Owners of a small quadcopter change its battery through the tail, with fingers only. Design the door. Axes in mm: x aft, y right, z up from the floor; the tail face is at x 24.

- Opening: 26 wide, from z 5 up to an edge at z 18.9 in a 1 mm wall. Between y −9.1 and 0.9 the edge rises to z 20.3. Two notches, at |y| 3.9 to 5.7, cut right through the edge, so nothing can bear on it there.
- Two ears outside the tail, |y| 13 to 15, have slots open upward: x 24 to 25.5, floor z 5, top z 7.8.
- The cell ends at x 22.8, is 23.5 wide there between z 6 and 10.5, and is pushed aft by foam. The door must stop it.
- Free space inside for a catch: y 5.5 to 12.5, x from 18, z from 14. A board at z 18.9 ends at x 20.3.
- Warm air must leave above the cell.
- It must not lift out of the ears when shut, and opens with less than 10 N.

Yearly need: 50,000.

The catch bends every time the battery is changed, so I mould the door in PP, latch included. The latch is a hairpin 1 mm thick that folds back into the free space at y 9. Its long path spreads the bending, and a barb stands up 0.45 mm behind the opening's upper edge. A lip outside takes the fingertip. I estimate that it lets go at 4.5 N, which is still to be tested.

Two 1.4 mm pegs drop into the ears and form the hinge. Since the ears are open upward, a small lug at y 2.9 sits just under the opening's edge and stops the shut door from rising.

The plate is 1 mm thick. Above the ears it is 27 mm wide and overlaps the opening by 0.5 mm each side. Two ribs, 22 mm long, reach in 1.2 mm to the cell's end and spread the foam's push across it. Five slots above them let the warm air out.

The model, in CadQuery:

```python
"""Battery door."""

from math import cos, radians, sin, tan
import cadquery as cq

WALL = 1
DRAFT = 1  # outer walls
PLAY = 0.1
BODY_X = 24  # half length
BELLY_Z = 4
CROWN_Z = 25.6
FLOOR_Z = BELLY_Z + WALL
BEZEL_NECK_L = 1.2
CAMERA_L = 3.4
CAMERA_RIB = 1
CAMERA_X = -BODY_X + BEZEL_NECK_L + WALL  # front face of the holder
CELL_L = 36
CELL_T = 7.5
CELL_TAIL = 2
CELL_SWELL = 0.6
FOAM_FITTED = 1.1
BAY_X = CAMERA_X + CAMERA_L + CAMERA_RIB + PLAY + WALL  # inner face of the front wall
BAY_TOP = FLOOR_Z + CELL_T + CELL_SWELL
CELL_X = BAY_X + FOAM_FITTED
CELL_END = CELL_X + CELL_L + CELL_TAIL
EAR_Y = 14
EAR_W = 2
EAR_TOP = 7.8
DOOR_TOP, DOOR_Y, DOOR_PEG_D = 18.9, 13.5, 1.4
HINGE_X, HINGE_Z = BODY_X + DOOR_PEG_D / 2 + PLAY / 2, FLOOR_Z + DOOR_PEG_D / 2 + PLAY / 2
DOOR_LUG_Y, DOOR_LUG_W, BUFFER_Z, BUFFER_PITCH, BUFFER_L = 2.9, 2, 8.3, 2.4, 22
LATCH_Y, LATCH_W, LATCH_Z, LATCH_T, LATCH_BARB = 9, 6, 14.1, 1, 0.45  # it lets go at about 4.5 N
LATCH_BEND_X, LATCH_BEND_R, LIP_OUT = 20.2, 1.7, 0.3


def lean(height, angle):
    return height * tan(radians(angle))


def polar(radius, angle):
    return cq.Vector(radius * cos(radians(angle)), radius * sin(radians(angle)))


def latch_plan():
    """The latch narrows with its draft, away from the door."""
    side = [(BODY_X - 7, LATCH_W / 2 - lean(7, DRAFT)), (BODY_X, LATCH_W / 2), (BODY_X + 2, LATCH_W / 2)]
    points = [(x, LATCH_Y - y) for x, y in side] + [(x, LATCH_Y + y) for x, y in side[::-1]]
    return cq.Workplane("XY").polyline(points).close()


top, waist, shoulder = DOOR_TOP - PLAY, EAR_Y - EAR_W / 2 - PLAY, EAR_TOP + DOOR_PEG_D
face, catch, inner = BODY_X + WALL, BODY_X - WALL - 0.3, LATCH_BEND_R - LATCH_T
bend = cq.Vector(LATCH_BEND_X, LATCH_Z + LATCH_BEND_R + PLAY)  # centre of the latch's hairpin

side = [(waist, HINGE_Z), (waist, shoulder), (DOOR_Y, shoulder + 0.6), (DOOR_Y, top)]
plate = (
    cq.Workplane("YZ", origin=(BODY_X, 0, 0))
    .polyline(side + [(-y, z) for y, z in side[::-1]])
    .close()
    .extrude(WALL)
    .edges("|X")
    .edges(">Z")
    .fillet(0.5)
)
latch_gap = (
    cq.Workplane("YZ", origin=(BODY_X, LATCH_Y, LATCH_Z + LATCH_T))
    .rect(LATCH_W + 1.4, DOOR_TOP, centered=(True, False))
    .extrude(WALL)
)
# vents, over the cell
vents = (
    cq.Workplane("YZ", origin=(BODY_X, -4, BAY_TOP + 1.2))
    .rarray(3, 1, 5, 1)
    .rect(1.4, 4.5)
    .extrude(WALL)
    .edges("|X")
    .fillet(0.6)
)

pegs = (
    cq.Workplane("XZ", origin=(HINGE_X, 0, HINGE_Z))
    .circle(DOOR_PEG_D / 2)
    .extrude(EAR_Y + EAR_W / 2, both=True)
    .faces("|Y")
    .edges()
    .chamfer(0.2)
)

# buffers across the cell's whole end
buffers = (
    cq.Workplane("YZ", origin=(BODY_X, 0, BUFFER_Z))
    .rarray(1, BUFFER_PITCH, 1, 2)
    .rect(BUFFER_L, WALL)
    .extrude(CELL_END - BODY_X)
)

# lug under the lintel
lug = (
    cq.Workplane("ZY", origin=(BODY_X, DOOR_LUG_Y, top - (WALL + 0.5) / 2))
    .rect(WALL + 0.5, DOOR_LUG_W)
    .extrude(WALL + 0.2, taper=5)
)

# hairpin latch; its lip lies between two shoulders of the plate
latch = (
    cq.Workplane("XZ", origin=(0, LATCH_Y, 0))
    .polyline([
        bend + polar(LATCH_BEND_R, -90),
        (BODY_X, LATCH_Z),
        (face, LATCH_Z),
        (face, LATCH_Z + LATCH_T),
        bend + polar(inner, -90),
    ])
    .threePointArc(bend + polar(inner, 180), bend + polar(inner, 110))
    .polyline(
        [
            (catch, top - LATCH_T - 0.25),
            (face + LIP_OUT, top - LATCH_T),
            (face + LIP_OUT, top),
            (catch, top),
            (catch, DOOR_TOP + LATCH_BARB),
            (catch - 0.4, DOOR_TOP + LATCH_BARB),
            (catch - 1.2, top - 0.6),
            bend + polar(LATCH_BEND_R, 110),
        ],
        includeCurrent=True,
    )
    .threePointArc(bend + polar(LATCH_BEND_R, 180), bend + polar(LATCH_BEND_R, -90))
    .close()
    .extrude(LATCH_W, both=True)
    .intersect(latch_plan().extrude(CROWN_Z))
)

result = plate.cut(latch_gap).cut(vents).union(pegs).union(buffers).union(lug).union(latch)
```
